This piece closes the top of a small indoor drone and keeps hands off four rotors, which draw their air through it. Measure from the centre line and the seam plane, with 0° to the right.

The lower half meets it at the seam: 55 mm outside radius, eight pillars 10 mm wide, one every 45° from 0°, with open air gaps between. At 0, 90, 180 and 270°, 51.8 mm out, 1.4 mm thread-forming screws rise 3.8 mm past the seam. The other four pillars have locating holes 53.1 mm out, 1.4 mm wide and 3.2 mm deep.

Rotor axes lie 29 mm out, in line with the screws. Blades sweep 18.4 mm radius; hubs reach 2.8 mm above the seam. The 31 g toy may fall 1.5 m onto this piece. The box allows 62 mm radius and 26 mm height. We need 200,000 a year.

It must stop a hand, pass air and take a fall of 0.031 × 9.81 × 1.5 = 0.46 J. I mould it in ABS, as a dome of 1 mm ribs. Every opening runs straight up, so the mould's halves shut on each other there; the rim's slots are open at the seam. No slides are needed. The ribs have 1° of draft; the inner face of the rim's hoop has none, but is only 1.4 mm high.

Sixteen radial ribs, a zigzag and eight petals divide the dome. The four diagonal spines are the widest, 2.25 mm, with webs beneath for stiffness. The nearly closed crown lies almost wholly between the rotor discs. The lattice clears the hubs by about 12 mm.

The screw bosses are 3 mm wide and stay about 3 mm from the blade tips. Their 1.1 mm pilots are 5.6 mm deep, so the screws never bottom. Four 1.2 mm pegs, 2.2 mm long, locate the halves. A tab at 0° takes the gate. The fall is still to be tested.

The part in build123d (millimetres):

```python
"""Upper cage."""

import math
from build123d import *

CAGE_R = 55
SEAM_Z = 28.5  # where the cage halves meet
RIB_DRAFT = 1
FINE_DRAFT = 0.6
ARMS = (0, 90, 180, 270)  # right, rear, left, front
SENSOR_SPOKES = (45, 225)
PLAIN_SPOKES = (135, 315)
PILLAR_W = 10
RIM_T = 1
SLOT_DRAFT = 4
SLOT_CORNER = 1.6
SLOT_SPAN = (44, 57)  # the slots are cut between these radii
TOP_HOOP_Z = (32, 33.4)
TOP_HOOP_R = (53.5, 54.6)
LUG_W, LUG_H, LUG_OUT = 2.6, 2.2, 1.2  # the gate's tab on the right pillar
CROWN_Z = 46.7
DOME_R = 197
SHOULDER_R = 21
KNEE, SHOULDER_END = 12, 58  # slopes at which the shoulder starts and ends
DOME_T = 1
CROWN_HALF, CROWN_CORNER = 12.6, 13.9
CROWN_EYE = ((11.4, 2.6), (11.8, 8.6), (9.2, 4.6))
RIB_W, MAIN_RIB_W, SPINE_W = 1.15, 1.45, 2.25  # at their highest; the draft widens them downward
FORK_R, ZIGZAG_R, PETAL_R = 27, 38.5, 38.3
NECK_R = 49.6  # where the petals run into the pillars
NECK_W = (3, 6.3)  # on the arms, on the diagonals
PETAL_FOOT = ((52.6, 0.7), (51.3, 2.6))  # along and beside the pillar's line
WEB_W, WEB_DEPTH, WEB_SLOPES = (1.3, 1), 1.7, (3, 52)  # the webs under the diagonal spines: root and crest, depth under the skin, from and to
PIP_D, PIP_DEPTH = 1.1, 2.5  # ejector pips under the zigzag's outer nodes
DIMPLE_D, DIMPLE_DEPTH, DIMPLE_SLOPE = 1, 0.15, 44  # on the petals' necks
WINDOW_CORNER = 0.4
RIB_EDGE = 0.2
PILOT_D = 1.1
BOSS_D = 3
PILOT_DEPTH = 5.6
RIM_SCREW_R = 51.8
PEG_R = 53.1
PEG_D = 1.2
PEG_L = 2.2
PEG_BOSS_W = 2
LEAD_IN = 0.3
UP = (Align.CENTER, Align.CENTER, Align.MIN)


def tan(angle):
    return math.tan(math.radians(angle))


def turned(x, y, angle):
    c, s = math.cos(math.radians(angle)), math.sin(math.radians(angle))
    return (x * c - y * s, x * s + y * c)


def around(angles, r=0, z=0):
    """Places at these angles round the centre line, each with its x pointing outward."""
    return [Rot(0, 0, angle) * Pos(r, 0, z) for angle in angles]


def rib_line(a, b):
    """A rib's middle and one end."""
    return ((a[0] + b[0]) / 2, (a[1] + b[1]) / 2), b


def dome_point(slope, inset):
    """Radius and height of the dome where it falls at this slope, inset below its skin."""
    x, z = turned(0, DOME_R - SHOULDER_R, -min(slope, KNEE))
    dx, dz = turned(0, SHOULDER_R - inset, -slope)
    return (x + dx, CROWN_Z - DOME_R + z + dz)


def crown_height(r):
    """The height of the dome's skin at this radius, inside the shoulder."""
    return CROWN_Z - DOME_R + math.sqrt(DOME_R ** 2 - r ** 2)


def dome_line(inset, start=0, end=SHOULDER_END):
    """The dome's meridian, from the crown outward."""
    with BuildLine() as line:
        for a, b in ((start, KNEE), (KNEE, end)):
            ThreePointArc(*[dome_point(slope, inset) for slope in (a, (a + b) / 2, b)])
    return line.line


def dome_band():
    """The dome's section."""
    with BuildSketch() as band:
        with BuildLine():
            add([*dome_line(0).edges(), *dome_line(DOME_T).edges()])
            for slope in (0, SHOULDER_END):
                Line(dome_point(slope, 0), dome_point(slope, DOME_T))
        make_face()
    return band.sketch


def spine_web():
    """The web that deepens a diagonal spine, on the +x spoke."""
    start, (root, crest) = WEB_SLOPES[0], WEB_W
    r, z = dome_point(start, DOME_T / 2)
    ahead, down = turned(1, 0, -start)
    with BuildPart() as web:
        with BuildSketch(Plane((r, 0, z), x_dir=(0, 1, 0), z_dir=(ahead, 0, down))):
            deep = DOME_T / 2 - WEB_DEPTH
            Polygon((-root / 2, 0), (-crest / 2, deep), (crest / 2, deep), (root / 2, 0), align=None)
        sweep(path=Plane.XZ * Wire(dome_line(DOME_T / 2, *WEB_SLOPES).edges()))
    return web.part


def lattice_windows():
    """The openings of the dome in plan: sixteen radial ribs, a zigzag and eight petals."""
    fork, petal = turned(FORK_R, 0, 22.5), turned(PETAL_R, 0, 22.5)
    ribs = [((0, 0), turned(CAGE_R + 3, 0, angle), wide) for angle, wide in ((0, MAIN_RIB_W), (22.5, RIB_W), (45, SPINE_W))]
    ribs += [(fork, turned(ZIGZAG_R, 0, angle), RIB_W) for angle in (0, 45)]
    ribs += [(petal, PETAL_FOOT[0], RIB_W), (petal, turned(PETAL_FOOT[1][0], -PETAL_FOOT[1][1], 45), RIB_W)]
    with BuildSketch() as windows:
        Polygon((CROWN_HALF, 0), (CAGE_R + 2, 0), turned(CAGE_R + 2, 0, 22.5), turned(CAGE_R + 2, 0, 45), (CROWN_CORNER, CROWN_CORNER),
                (CROWN_HALF, CROWN_HALF * tan(22.5)), align=None)
        for a, b, wide in ribs:
            SlotCenterPoint(*rib_line(a, b), wide, mode=Mode.SUBTRACT)
        for angle, wide, (along, beside) in zip((0, 45), NECK_W, PETAL_FOOT):
            crotch = beside + (petal[1] - beside) * (along - NECK_R) / (along - petal[0])
            side = [(NECK_R, crotch), (along - 1, wide / 2), (CAGE_R + 3, wide / 2)]
            Polygon(*[turned(x, y, angle) for x, y in [(x, -y) for x, y in side] + side[::-1]], align=None, mode=Mode.SUBTRACT)
        Polygon(*CROWN_EYE, align=None)
        fillet([v for v in windows.vertices() if math.hypot(v.X, v.Y) < CAGE_R], WINDOW_CORNER)
        mirror(about=Plane.XZ)
    return windows.sketch


def lattice_islands():
    """The steel in a quarter of the openings; each island narrows downward from its opening's highest corner."""
    with BuildPart() as islands:
        for window in lattice_windows().faces():
            top = crown_height(min(math.hypot(v.X, v.Y) for v in window.vertices())) + RIB_EDGE
            with BuildSketch(Plane.XY.offset(top)):
                add(window)
            extrude(amount=TOP_HOOP_Z[0] - 1 - top, taper=RIB_DRAFT)
    return islands.part


def rim_slots(hoop_z):
    """The eight slots between the pillars, from a hoop's edge out past the seam."""
    way = 1 if hoop_z < SEAM_Z else -1
    half = CAGE_R * math.sin(math.radians(22.5) - PILLAR_W / 2 / CAGE_R)
    root, past = half - abs(SEAM_Z - hoop_z) * tan(SLOT_DRAFT), half + tan(SLOT_DRAFT)
    with BuildPart() as slot:
        with BuildSketch(Plane.YZ.offset(SLOT_SPAN[0])) as face:
            Polygon(*[(-root, hoop_z), (root, hoop_z), (past, SEAM_Z + way), (-past, SEAM_Z + way)][::way], align=None)
            fillet([v for v in face.vertices() if abs(v.Y - hoop_z) < 0.01], SLOT_CORNER)
        extrude(amount=SLOT_SPAN[1] - SLOT_SPAN[0])
    return [Rot(0, 0, 22.5 + 45 * k) * slot.part for k in range(8)]


def pillar_boss(r, wide, height):
    """A boss on the inside of a pillar, widening by its draft from the seam over this height."""
    with BuildPart() as boss:
        with BuildSketch(Plane.XY.offset(SEAM_Z + height)):
            with Locations((r + 2, 0)):
                SlotCenterToCenter(4, wide + 2 * abs(height) * tan(FINE_DRAFT))
        extrude(amount=-height, taper=FINE_DRAFT)
    return boss.part


def pilot(depth):
    """The hole for a thread-forming screw, with its lead-in at z = 0."""
    with BuildPart() as hole:
        with BuildSketch(Plane.XZ):
            Polygon((0, 0), (PILOT_D / 2 + LEAD_IN, 0), (PILOT_D / 2, LEAD_IN), (PILOT_D / 2 - depth * tan(FINE_DRAFT), depth), (0, depth), align=None)
        revolve(axis=Axis.Z)
    return hole.part


hoop_in, hoop_out = TOP_HOOP_R
with BuildPart() as bosses:
    with Locations(*around(ARMS)):
        add(pillar_boss(RIM_SCREW_R, BOSS_D, 10))
    with Locations(*around(SENSOR_SPOKES + PLAIN_SPOKES)):
        add(pillar_boss(PEG_R, PEG_BOSS_W, 10))
    with BuildSketch(Plane.XZ):
        with BuildLine():
            add(dome_line(DOME_T / 2))
            Polyline(dome_point(SHOULDER_END, DOME_T / 2), (CAGE_R - RIM_T / 2, SEAM_Z), (0, SEAM_Z), dome_point(0, DOME_T / 2))
        make_face()
    revolve(axis=Axis.Z, mode=Mode.INTERSECT)
with BuildPart() as rim:
    with BuildSketch(Plane.XZ) as section:
        Polygon((CAGE_R - RIM_T, SEAM_Z), (CAGE_R, SEAM_Z), (hoop_out, TOP_HOOP_Z[1]), (hoop_in, TOP_HOOP_Z[1]), (hoop_in, TOP_HOOP_Z[0]), align=None)
        fillet(section.vertices().group_by(Axis.Y)[-1].sort_by(Axis.X)[-1], RIB_EDGE)
    revolve(axis=Axis.Z)
    add(rim_slots(TOP_HOOP_Z[0]), mode=Mode.SUBTRACT)
with BuildPart() as cage:
    with BuildSketch(Plane.XZ):
        add(dome_band())
    revolve(axis=Axis.Z)
    with PolarLocations(0, 4):
        add(lattice_islands(), mode=Mode.SUBTRACT)
    flanks = {edge for face in cage.faces() if abs(face.normal_at().Z) < 2 * tan(RIB_DRAFT) for edge in face.edges()}
    skin = [face for face in cage.faces() if face.geom_type in (GeomType.SPHERE, GeomType.TORUS) and face.normal_at().Z > 0]
    chamfer([edge for face in skin for edge in face.edges() if edge in flanks], RIB_EDGE)
    with Locations(*around(SENSOR_SPOKES + PLAIN_SPOKES)):
        add(spine_web())
    with Locations(*around(ARMS + SENSOR_SPOKES + PLAIN_SPOKES, ZIGZAG_R - 1, crown_height(ZIGZAG_R - 1) - PIP_DEPTH)):
        Cone(PIP_D / 2 - 0.05, PIP_D / 2, PIP_DEPTH - DOME_T / 2, align=UP)
    with Locations(*around(ARMS + SENSOR_SPOKES + PLAIN_SPOKES, *dome_point(DIMPLE_SLOPE, DIMPLE_DEPTH - DIMPLE_D))):
        Sphere(DIMPLE_D, mode=Mode.SUBTRACT)
    add([rim.part, bosses.part])
    with BuildSketch(Plane.XZ):
        Polygon((CAGE_R - 0.5, SEAM_Z), (CAGE_R + LUG_OUT, SEAM_Z), (CAGE_R + LUG_OUT - 0.1, SEAM_Z + LUG_H / 2), (CAGE_R - 0.5, SEAM_Z + LUG_H), align=None)
    extrude(amount=LUG_W / 2, both=True)
    with Locations(*around(ARMS, RIM_SCREW_R, SEAM_Z)):
        add(pilot(PILOT_DEPTH), mode=Mode.SUBTRACT)
    with Locations(*around(SENSOR_SPOKES + PLAIN_SPOKES, PEG_R, SEAM_Z - PEG_L)):
        Cone(PEG_D / 2 - 0.2, PEG_D / 2, LEAD_IN, align=UP)
        with Locations((0, 0, LEAD_IN)):
            Cylinder(PEG_D / 2, PEG_L, align=UP)

result = cage.part
```
